A brace is needed above the front of a pool robot's left fin, where the deck no longer supports it.

Datum: x aft, y outward from the side plate's outer face, z up from the deck's mid-plane, in mm.

- Fin, ABS: its top face rises outward at 15 degrees from y 19.6, z -1.3. Trim weights start 29 up that slope.
- Side plate, ABS: upright at y 0. Its front edge climbs aft at 45 degrees from x -152, z 8.
- The deck's support starts at x -128; the brace belongs ahead of that.
- Load: 1.6 N of water force on the fin, up or down, centred at y 63. The fin can be taken as hinged at y 0, z -3.
- Pool water, handled by children.
- 60 are needed each year.

The fin's moment is 1.6 x 63 = 101 N mm. A brace running from y 22 on the fin to z 11 on the plate passes 12.7 mm from the hinge, so it carries 8 N, in pull or push. A strip of 1 mm ABS, 19 mm wide, would buckle only near 57 N over its 24 mm free length, so it needs no rib.

I laser-cut the strip and bend it hot twice. A 9 mm foot lies on the fin and a tab lies on the plate; both are solvent-cemented, since all three pieces are ABS. The foot ends 12 mm up the slope, clear of the weights. The tab's front corner is cut at 45 degrees, parallel to the plate's edge. It stands about 4 mm proud of that edge, and the triangle behind it takes the cement.

The model, in CadQuery:

```python
"""Upper stay port. x 0 is the middle of the strip's width, at x -141 of the datum; outward is -y here; z is the datum's."""

import math
import cadquery as cq

SHEET = 3  # deck, side plates, wings and bow
SIDE_IN = 146
SIDE_OUT = SIDE_IN + SHEET
STRIP_T, STRIP_R = 1, 1  # the white straps and stays: strip and inner bend radius
DIHEDRAL = 15
WING_BEND_Y = 167
WING_BEND_R = 6
STAY_W, STAY_FOOT = 19, (3, 12)
UPPER_STAY = dict(knee=11, tab=(4, 19))  # above the deck's middle: bend at the side plate; above that bend: front and rear edge of the tab


def polar(radius, degrees):
    return radius * math.cos(math.radians(degrees)), radius * math.sin(math.radians(degrees))


def bent_strip(path, width):
    """White strip bent along a centre line of (y, z) points, centred on x."""
    points = [cq.Vector(*p) for p in path]
    runs = [(b - a).normalized() for a, b in zip(points, points[1:])]

    # ends of the straight runs on the centre line, each with its direction
    stations = [(points[0], runs[0])]
    for corner, before, after in zip(points[1:-1], runs, runs[1:]):
        setback = (STRIP_R + STRIP_T / 2) * math.tan(before.getAngle(after) / 2)
        stations += [(corner - before * setback, before), (corner + after * setback, after)]
    stations.append((points[-1], runs[-1]))

    def side(shift):
        return [(p.x - d.y * shift, p.y + d.x * shift) for p, d in stations]

    left, right = side(STRIP_T / 2), side(-STRIP_T / 2)
    profile = cq.Workplane("YZ").moveTo(*right[0])
    for line in (left, right[::-1]):
        profile = profile.lineTo(*line[0])
        for bend_start, bend_end in zip(line[1:-1:2], line[2::2]):
            profile = profile.lineTo(*bend_start).tangentArcPoint(bend_end, relative=False)
        profile = profile.lineTo(*line[-1])
    return profile.close().extrude(width / 2, both=True)


def on_wing(span, above=0):
    """(y, z) of a point that far out along the wing's upper face; y from the side plate's outer face, z from the deck's middle."""
    y, z = polar(WING_BEND_R - above, DIHEDRAL - 90)
    out, up = polar(span, DIHEDRAL)
    return WING_BEND_Y - SIDE_OUT + y + out, -SHEET / 2 + WING_BEND_R + z + up


def stay_path(knee, tab):
    """From the foot on the wing, up or down to the side plate, and along it."""
    above = STRIP_T / 2 if knee > 0 else -SHEET - STRIP_T / 2
    return [on_wing(STAY_FOOT[1], above), on_wing(STAY_FOOT[0], above), (STRIP_T / 2, knee), (STRIP_T / 2, knee + math.copysign(tab[1], knee))]


def stay(knee, tab):
    short, long = (knee + math.copysign(t, knee) for t in tab)
    corner = (  # the tab follows the side plate's nose
        cq.Workplane("XZ")
        .polyline([(-STAY_W / 2, short), (tab[1] - tab[0] - STAY_W / 2, long), (-STAY_W / 2, long)])
        .close()
        .extrude(2 * STRIP_T, both=True)
    )
    return bent_strip(stay_path(knee, tab), STAY_W).cut(corner)


result = stay(**UPPER_STAY).mirror("XZ")
```
